This shaft joins rotor and propeller of a small drone motor and runs in two ball bearings. Heights are from the motor's mounting face.

- Bearings: 4 mm bore, at heights 1.5 to 5.5 and 9.5 to 13.5. Inner rings are 5.6 mm outside; their shields must not be touched.
- Rotor: 5 mm bore with a 0.3 mm chamfer at its lower end, heights 14.6 to 17.5, pressed on.
- Propeller hub: 5 mm bore, heights 17.5 to 24.5. An M5 lock nut 6.2 mm high clamps it with 800 N.
- Below, an M2.5 screw holds a washer at height 0.7, which squeezes an O-ring against the lower bearing.
- The rotor must draw out by hand for service.
- Thrust 17 N upward, 31,000 rpm, side blows in crashes.
- Low mass; outdoor use over grass; 4,800 a year.

A slim shaft that takes side blows needs hard, tough steel. I use 420 stainless, turned, hardened and ground; it also resists damp.

The journal is ground to 3.99 mm, so it slides through both bearings and no pressing force ever goes through their balls. Above it a collar of 7.5 mm gives the rotor a flat seat of 19.5 mm², on which the nut's 800 N makes about 41 MPa. Under the collar a step 0.3 mm high starts at 5.6 mm diameter, so it rests on the inner ring and stays off the shield.

The rotor's seat is 5.03 mm, a press in the 5 mm bore. Above it the neck drops to 4.98 mm, and the propeller slides on. The M5 thread runs from height 23 to 31, so it starts inside the hub and ends just past the nut.

A 2.05 mm bore runs right through. It saves mass and is the tapping hole for the M2.5 thread, 6 mm deep, at the lower end.

The model, in CadQuery:

```python
"""Shaft."""

import cadquery as cq

BEARING_ID = 4
BEARING_RACE = 5.6
BEARING_W = 4
BEARING_Z = (1.5, 9.5)
TUBE_TOP = BEARING_Z[1] + BEARING_W
BELL_TOP = 17.5
BELL_CEILING = 14.6
PROP_SHAFT_D, SHAFT_TOP, SHAFT_THREAD = 5, 31, 8  # M5 propeller seat
SHAFT_Z, SHAFT_BORE, SHAFT_TAP, SEAT_D, NECK_D = 0.7, 2.05, 6, 5.03, 4.98
JOURNAL_D = BEARING_ID - 0.01  # ground to slide through both bearings, so that the rotor goes in and draws out by hand
COLLAR_D, COLLAR_STEP = 7.5, 0.3  # the bell sits on the collar, whose step touches only the bearing's inner ring
EDGE = 0.3


def turned(points):
    """A profile of radius and height, revolved about z."""
    return cq.Workplane("XZ").polyline(points).close().revolve(360, (0, 0, 0), (0, 1, 0))


journal, step, collar, seat, neck, thread = JOURNAL_D / 2, BEARING_RACE / 2, COLLAR_D / 2, SEAT_D / 2, NECK_D / 2, PROP_SHAFT_D / 2
shaft = (
    turned([(0, SHAFT_Z), (journal - EDGE, SHAFT_Z), (journal, SHAFT_Z + EDGE), (journal, TUBE_TOP), (step, TUBE_TOP),
            (step + COLLAR_STEP, TUBE_TOP + COLLAR_STEP), (collar, TUBE_TOP + COLLAR_STEP), (collar, BELL_CEILING),
            (seat, BELL_CEILING), (seat, BELL_TOP - EDGE), (neck, BELL_TOP), (neck, SHAFT_TOP - SHAFT_THREAD), (thread, SHAFT_TOP - SHAFT_THREAD),
            (thread, SHAFT_TOP - 0.5), (thread - 0.5, SHAFT_TOP), (0, SHAFT_TOP)])
    .faces("<Z").workplane(origin=(0, 0, SHAFT_Z))
    .cboreHole(SHAFT_BORE, 2.5, SHAFT_TAP)
)

result = shaft
```
